Design the housing that carries and seals a glass optical bench in a splice tray. Datum: centre of the flat underside, x lengthwise, z up.

- Tray: M2 screws at (-25.4, 2.9) and (25.4, -7.6). Stay within x ±30, y ±14.5 and z 6.4.
- Bench: glass plate 31 x 19 x 1, square corners, centred at (2, 1.2), on a 0.5 soft pad. Its parts reach 2.5 above the pad's top. It is lowered in with ten fibres sticking out level.
- Three fibre exits, glued in. Their noses butt on outer faces centred at (-22, 8.9), (22, 3.58) and (-19.43, -6.27); the last faces 25 degrees from -x toward -y. Widths 2.8, 14.5 and 11. Their tongues reach 1.5 inward, from z 2 to 6.4, and above z 4.8 only 0.8 inward.
- A glued lid, 1.5 thick, ends flush at z 6.4.

Loads: 50 N down on the lid, 10 N outward on an exit. Damp indoor air, -10 to 60 C. 3,000 a year.

The quantity suits milling, so the case is cut from 6061 aluminium bar and nickel plated against damp. It is light and needs no mould.

The outline is 44 x 25.5 mm, with one corner cut at 25 degrees to give the third exit a square face. Walls are 1.5 mm, as deep as the exits' tongues. A rebate leaves a 0.8 mm rim and a 0.7 mm ledge for the lid, in line with the tongues' own step.

The inner floor is at z 2, level with the exits' feet. A seat sunk to z 1 takes the pad and the lower half of the glass, with 0.1 mm of play all round. Round reliefs of 2.5 mm clear the plate's square corners, which a cutter could not follow.

The exit notches are open to the top, so the bench goes straight down with its fibres. They leave 0.1 mm for glue on each side. Two ears 1.5 mm thick carry 2.2 mm holes for the screws.

The part in FreeCAD (millimetres):

```python
"""Case."""

from math import asin, cos, radians, sin, tan
import FreeCAD as App
import Part
from FreeCAD import Vector

LENGTH, WIDTH, HEIGHT = 44, 25.5, 6.5
LID_T, LABEL_T = 1.5, 0.1
CASE_H = HEIGHT - LABEL_T
WALL, FLOOR, DECK_Z, POCKET_R = 1.5, 1, 2, 1.3  # the bench's seat is sunk into the deck, down to the floor
RIM = 0.8
CORNER_R = 0.3
INCIDENCE = 12.5  # of the beam on each filter
SLANT = 2 * INCIDENCE  # the slanted face is square to the reflected beams
SLANT_RISE = 12
EAR_L, EAR_W, EAR_T, EAR_R = 5.2, 3.8, 1.5, 0.5
EAR_ROOT_R = 0.8
HOLE_D, HOLE_SPAN = 2.2, 50.8  # clearance for the tray's M2 screws
EARS = [(-1, 2.9), (1, -7.6)]  # end, y
GLUE = 0.1  # bond line round the exits
PITCH = 2.7
EXIT_W = {1: 2.8, 4: 11, 5: 14.5}  # by the number of leads
SUBSTRATE_L, SUBSTRATE_W = 31, 19
SUBSTRATE_AT = (2, 1.2)
SEAT_PLAY, CORNER_HOLE_D, CORNER_HOLE_IN = 0.1, 2.5, 0.85  # the seat's corners are relieved for the square glass
BEAM_Y = 8.9  # the common port's beam
FILTER_T = 1
FILTER_INDEX = 1.52
RIGHT_X = 3.7  # the first filter
KNEE = Vector(-LENGTH / 2, SLANT_RISE - WIDTH / 2, 0)
OUTLINE = [
    KNEE,
    Vector(KNEE.x + SLANT_RISE * tan(radians(SLANT)), -WIDTH / 2, 0),
    Vector(LENGTH / 2, -WIDTH / 2, 0),
    Vector(LENGTH / 2, WIDTH / 2, 0),
    Vector(-LENGTH / 2, WIDTH / 2, 0),
]
LEFT_X = RIGHT_X - PITCH / tan(radians(SLANT))
REFRACTED = asin(sin(radians(INCIDENCE)) / FILTER_INDEX)
WALK_OFF = FILTER_T * sin(radians(INCIDENCE) - REFRACTED) / cos(REFRACTED)  # a filter sets the light that passes aside
SLANT_DIR = Vector(sin(radians(SLANT)), -cos(radians(SLANT)), 0)  # down the slanted face from the knee
LEFT_ALONG = (Vector(LEFT_X, BEAM_Y - PITCH, 0) - KNEE).dot(SLANT_DIR) - WALK_OFF + 1.5 * PITCH
SLANT_EXIT = KNEE + SLANT_DIR * LEFT_ALONG
EXITS = {1: (-LENGTH / 2, BEAM_Y, 0), 4: (SLANT_EXIT.x, SLANT_EXIT.y, SLANT), 5: (LENGTH / 2, BEAM_Y + WALK_OFF - 2 * PITCH, 0)}  # x, y, angle


def upright_edges(shape):
    return [e for e in shape.Edges if abs(e.Vertexes[0].Z - e.Vertexes[-1].Z) > 0.01]


def outline_face():
    return Part.Face(Part.makePolygon(OUTLINE + OUTLINE[:1]))


def plan(height):
    """The case's outline, without its ears."""
    block = outline_face().extrude(Vector(0, 0, height))
    return block.makeFillet(CORNER_R, upright_edges(block))


def at_ear_root(edge):
    c = edge.CenterOfMass
    return any(abs(c.x - end * LENGTH / 2) + abs(abs(c.y - y) - EAR_W / 2) < 0.01 for end, y in EARS)


def footprint(height):
    """The outline with both ears."""
    ears = [
        Part.makeBox(2 * EAR_L, EAR_W, height, Vector(end * LENGTH / 2 - EAR_L, y - EAR_W / 2, 0))
        for end, y in EARS
    ]
    foot = plan(height).fuse(ears).removeSplitter()
    foot = foot.makeFillet(EAR_R, [e for e in upright_edges(foot) if abs(e.CenterOfMass.x) > LENGTH / 2 + 1])
    return foot.makeFillet(EAR_ROOT_R, [e for e in upright_edges(foot) if at_ear_root(e)])


def pocket(wall, z, height):
    """What lies within a wall of this thickness."""
    inside = outline_face().makeOffset2D(-wall, join=2).extrude(Vector(0, 0, height))
    return inside.makeFillet(POCKET_R, upright_edges(inside)).translated(Vector(0, 0, z))


def seat():
    """The recess that locates the substrate, with its corner holes."""
    x, y = SUBSTRATE_AT
    half_l, half_w = SUBSTRATE_L / 2 + SEAT_PLAY, SUBSTRATE_W / 2 + SEAT_PLAY
    depth = DECK_Z - FLOOR
    recess = Part.makeBox(2 * half_l, 2 * half_w, depth, Vector(x - half_l, y - half_w, FLOOR))
    corner_holes = [
        Part.makeCylinder(
            CORNER_HOLE_D / 2,
            depth,
            Vector(x + i * (half_l - CORNER_HOLE_IN), y + j * (half_w - CORNER_HOLE_IN), FLOOR),
        )
        for i in (-1, 1)
        for j in (-1, 1)
    ]
    return recess.fuse(corner_holes).removeSplitter()


case = plan(CASE_H).fuse(footprint(EAR_T)).removeSplitter()
case = case.cut(pocket(WALL, DECK_Z, CASE_H))
case = case.cut(pocket(RIM, CASE_H - LID_T, LID_T))
case = case.cut(seat())

for ways, (x, y, angle) in EXITS.items():  # notches, open to the top so that the bench goes in with its fibres
    length, width = 2 * (WALL + POCKET_R), EXIT_W[ways] + 2 * GLUE
    notch = Part.makeBox(length, width, CASE_H, Vector(-length / 2, -width / 2, 0))
    notch = notch.rotated(Vector(0, 0, 0), Vector(0, 0, 1), angle).translated(Vector(x, y, DECK_Z))
    case = case.cut(notch)

holes = [Part.makeCylinder(HOLE_D / 2, EAR_T, Vector(end * HOLE_SPAN / 2, y, 0)) for end, y in EARS]

result = case.cut(holes).removeSplitter()
Part.show(result)
```
